- Central frame of a delivery drone: joins wing spar, battery, winch and feet. 150 a year.
- Datum: ground under the spar's middle; x forward, z up, mm.
- Spar saddles stand at z 173, at (0, ±80); M4 screws at x ±13.
- Battery, 165 x 168 x 78 and 4.5 kg, is centred at x 103 above the same level. Straps 20 wide at x 62 and 150, over edge trim 1 thick on the deck; stop blocks, which also hold the parachute's front lines, with M4 screws at (193 and 207, ±72).
- Winch hangs below on M4 screws at x -30 and 34, y -82 and 82.5.
- Power board: M3 at x -106 and -20, y 0 and ±64. Computer: M3 at (235 and 281, ±42). Rear canopy latch: M3 at (-172, ±22.5).
- Grommets for 25 mm holes: winch lead at x 102, z 146 in the right side; belly sensors' leads at (207, 0) in the deck.
- Hull floor at z 22.5. Feet at (±128, ±96), each under a post that is glued to the frame's side, with 4 mm pegs at z 50 and 150; parcel-hood screws M3 at (±45, ±97).
- Keep |y| below 88 free under the deck for winch and hood.
- Rotors lift up to 400 N; landing gives 10 g on 15 kg.

Everything heavy meets at one level, with the winch and hood in a tunnel beneath. That suggests an inverted channel: a deck at z 173, side walls with outer faces at y ±90, and soles turned out to ±103 on the hull floor.

One 1 mm sheet of 5052-H32 does it, cut by laser and folded; this alloy takes the 1.5 mm inside bends. Separate plates would need a joint along each loaded corner.

A lip 18 mm deep stiffens each end of the deck, where the walls run out. The walls reach the floor only in the middle, then slant up to the deck's ends, since little load arrives there. Round holes up to 90 mm in the walls and 116 mm in the deck save weight and pass air.

Four windows at the deck's edges let the straps loop round the battery. The lips and soles are bent first and the walls last, while the press can still reach them.

CAD program (CadQuery, mm):

```python
"""Chassis."""

import cadquery as cq

BOND = 0.2
SKIN = 1.5
FOOT = (20, 20)
HOOD_T = 1
KEEL_Z = FOOT[1] + HOOD_T + SKIN
LATCH_EARS = 45
LATCH_XS = (322, -172)
HOOD_SCREWS, FEET = ([(x, side * y) for x in (-reach, reach) for side in (-1, 1)] for reach, y in ((45, 97), (128, 96)))
DECK_Z, DECK_T, DECK_Y, BEND_R, SOLE_Y, SOLE_Z = 173, 1, 90, 1.5, 103, KEEL_Z + BOND / 2
DECK_X, LIP = (-178, 280), (12, 18, 86)  # a lip stiffens each end of the deck: its reach past the walls, its depth and its half width
SOLE_X, KNEE_X, GIRDER_Z = 112, 140, (26, 150)  # the side walls' lower edge leaves the sole, and slants up from the knee to each end of the deck
GROMMET_D = 25
WINCH_LEAD = (102, 146)
SENSOR_LEAD = (207, 0)
WALL_HOLES = [((-62, 90), 90), ((62, 90), 90), ((-WINCH_LEAD[0], WINCH_LEAD[1]), GROMMET_D), (WINCH_LEAD, GROMMET_D), ((178, 126), 56), ((228, 143), 26)]
POST_PEG = 4
POST_PEG_ZS = (50, 150)
SADDLE_Y = 80
SADDLE_SCREW_X = 13
BATTERY = (165, 168, 78)
BATTERY_X = 103
STRAP_XS = (62, 150)
STRAP = (20, 1.2)
EDGE_TRIM = (1, 5)
STOP_Y = 72
STOP_SCREW_XS = (7, 21)
POWER_X = -63
POWER_HOLES = [(x, y) for x in (-43, 43) for y in (-64, 0, 64)]
CONTROLLER_X = -134
COMPUTER_X = 258
COMPUTER_HOLES = (46, 84)
WINCH = (0, 38.5, 131)
HANGERS = [(x, y - WINCH[1]) for x in (-30, 34) for y in (-82, 82.5)]


def block(xs, ys, zs):
    return cq.Workplane("XY", origin=(xs[0], ys[0], zs[0])).box(xs[1] - xs[0], ys[1] - ys[0], zs[1] - zs[0], centered=False)


def corners(size, x=0, y=0):
    return [(x + i * size[0] / 2, y + j * size[1] / 2) for i in (-1, 1) for j in (-1, 1)]


LATCH_SCREWS = [[(x, side * LATCH_EARS / 2) for side in (-1, 1)] for x in LATCH_XS]
POWER_POSTS = [(POWER_X + x, y) for x, y in POWER_HOLES]
STANDOFFS = POWER_POSTS + corners(COMPUTER_HOLES, COMPUTER_X) + LATCH_SCREWS[1]
SADDLE_SCREWS = corners((2 * SADDLE_SCREW_X, 2 * SADDLE_Y))
STOP_X = BATTERY_X + BATTERY[0] / 2 + 0.5
STOP_SCREWS = [(STOP_X + x, side * STOP_Y) for x in STOP_SCREW_XS for side in (-1, 1)]
CLINCH_HOLE, STRAP_WINDOW = 4.2, (STRAP[0] + 2, BATTERY[1] / 2 - EDGE_TRIM[0], DECK_Z - 7)  # length, y in the deck, z in the wall
DECK_HOLES = [*[(at, CLINCH_HOLE) for at in STANDOFFS], *[(at, 4.5) for at in SADDLE_SCREWS + STOP_SCREWS + [(x, y + WINCH[1]) for x, y in HANGERS]], (SENSOR_LEAD, GROMMET_D),
              ((BATTERY_X, 0), 116), ((12, 0), 44), ((POWER_X, 32), 54), ((POWER_X, -32), 54), ((CONTROLLER_X, 0), 40), ((COMPUTER_X, 0), 54)]  # the last six save weight and pass air
PEG_HOLES = [((x, z), POST_PEG + 0.3) for x, _ in FEET[::2] for z in POST_PEG_ZS]


def wall_end(way):
    """The edge of a side wall from the sole to the deck's rear (-1) or front (1) end, as x and z."""
    return [(way * SOLE_X, GIRDER_Z[0]), (way * KNEE_X, GIRDER_Z[0]), (DECK_X[way > 0], GIRDER_Z[1])]


def bent(points, bends):
    """A sheet's profile, with its corners rounded at the bends, each a point and a radius."""
    profile = cq.Sketch().polygon([*points, points[0]])
    for at, r in bends:
        profile = profile.reset().vertices(cq.selectors.NearestToPointSelector((*at, 0))).fillet(r)
    return profile.reset()


def deck_lip(x, way):
    reach, depth, _ = LIP
    bends = [(x + way * (reach - inset), DECK_Z - inset) for inset in (0, DECK_T)]
    points = [(x, DECK_Z), bends[0], *[(at, DECK_Z - depth) for at, _ in bends], bends[1], (x, DECK_Z - DECK_T)]
    return bent(points, zip(bends, (BEND_R + DECK_T, BEND_R)))


inside, outside = DECK_Y - DECK_T, DECK_Y
side_bends = [((inside, DECK_Z - DECK_T), BEND_R), ((inside, SOLE_Z), BEND_R + DECK_T),
              ((outside, SOLE_Z + DECK_T), BEND_R), ((outside, DECK_Z), BEND_R + DECK_T)]
bend_points = [at for at, _ in side_bends]
half = [*bend_points[:2], (SOLE_Y, SOLE_Z), (SOLE_Y, SOLE_Z + DECK_T), *bend_points[2:]]
section = bent(half + [(-y, z) for y, z in reversed(half)], side_bends + [((-y, z), r) for (y, z), r in side_bends])
chassis = cq.Workplane("YZ", origin=(DECK_X[0], 0, 0)).placeSketch(section).extrude(DECK_X[1] - DECK_X[0])

for x, way in zip(DECK_X, (-1, 1)):
    chassis = chassis.union(cq.Workplane("XZ").placeSketch(deck_lip(x, way)).extrude(LIP[2], both=True))

wall_cuts = cq.Workplane("XZ")
for way in (-1, 1):
    wall_cuts = wall_cuts.polyline([(way * SOLE_X, 0), *wall_end(way), (DECK_X[way > 0], 0)]).close()
for at, d in WALL_HOLES + PEG_HOLES:
    wall_cuts = wall_cuts.moveTo(*at).circle(d / 2)
chassis = chassis.cut(wall_cuts.extrude(SOLE_Y + 1, both=True))

length, inner, low = STRAP_WINDOW
for x in STRAP_XS:
    for ys in ((inner, SOLE_Y), (-SOLE_Y, -inner)):
        chassis = chassis.cut(block((x - length / 2, x + length / 2), ys, (low, DECK_Z + 1)))

deck_cuts = cq.Workplane("XY", origin=(0, 0, DECK_Z))
for at, d in DECK_HOLES:
    deck_cuts = deck_cuts.moveTo(*at).circle(d / 2)
chassis = chassis.cut(deck_cuts.extrude(-DECK_T))
chassis = chassis.cut(cq.Workplane("XY", origin=(0, 0, SOLE_Z)).pushPoints(HOOD_SCREWS).circle(CLINCH_HOLE / 2).extrude(DECK_T))

result = chassis
```
